After calibration a verifier threads a sealing wire through two eyes on the gauge's side, so that nobody can remove the front ring unnoticed. Please design the eye; one design must serve both places.

One eye sits on the ring, a 0.5 mm steel wall 101.4 mm across. The other sits on the case, a 0.8 mm steel wall 100 mm across. Their centres lie 11 and 21 mm behind the ring's front face, at the same angle, and the wire runs from front to rear through both. It is up to 1 mm thick and is drawn tight by hand.

The ring's rear edge is 17 mm behind its front face. On the ring, a screw head begins 8 mm to one side of the eye's centre. Both walls must stay unpierced, because the housing keeps out dust. The gauge lives indoors without heating. Two go on each gauge, so 40,000 a year.

A loop lanced out of the wall would cost nothing, but it would open a hole to the dust. So this is a separate strip, spot welded on. Mild steel welds to both walls and is painted with them.

The strip is 0.5 mm thick and 3.5 mm wide, cut and bent in a progressive die. It forms a low roof between two feet. Under the roof there is room for a round wire of about 1.6 mm, so the 1 mm wire threads easily. The top stands only 2.3 mm above the wall.

Each foot is about 3.4 mm long, enough for a spot weld. The feet tilt down by 5°, so they lie on a wall of 50 mm radius; the 0.7 mm between the two walls' radii makes no practical difference over this length. The whole eye is 12 mm long and stays 2 mm clear of the screw head. The bends have an inside radius of one thickness.

CAD program (CadQuery, mm):

```python
"""Seal eye. The origin lies on the wall's outer face, under the middle of the roof: x runs along the wire, y round the wall, z outward."""

import cadquery as cq

EYE_T = 0.5


def bent(plane, points, t, width):
    """A strip whose middle follows the points, bent with an inside radius of one thickness."""
    wp = cq.Workplane(plane)
    pts = [cq.Vector(*p) for p in points]
    normals = [cq.Vector(0, 0, 1).cross((b - a).normalized()) for a, b in zip(pts, pts[1:])]

    # the two sides of the strip, with sharp corners
    left, right, bends = [], [], []
    for p, n1, n2 in zip(pts, normals[:1] + normals, normals + normals[-1:]):
        mitre = (n1 + n2) * (t / 2 / (1 + n1.dot(n2)))
        left.append(p + mitre)
        right.append(p - mitre)
        bends.append(n1.cross(n2).z)

    strip = wp.polyline(left + right[::-1]).close().extrude(width / 2, both=True)

    # round the corners, one thickness inside and two outside
    for a, b, turn in list(zip(left, right, bends))[1:-1]:
        inside, outside = (a, b) if turn > 0 else (b, a)
        for corner, radius in ((inside, t), (outside, 2 * t)):
            place = wp.plane.toWorldCoords(corner).toTuple()
            strip = strip.edges(cq.selectors.NearestToPointSelector(place)).fillet(radius)
    return strip


# a loop for the verifier's sealing wire, spot welded on instead of lanced from the wall
half = [(2.6, EYE_T / 2 - 0.05), (6, EYE_T / 2 - 0.34)]

result = bent("YZ", [(-y, z) for y, z in half[::-1]] + [(0, 2.2)] + half, EYE_T, 3.5)
```
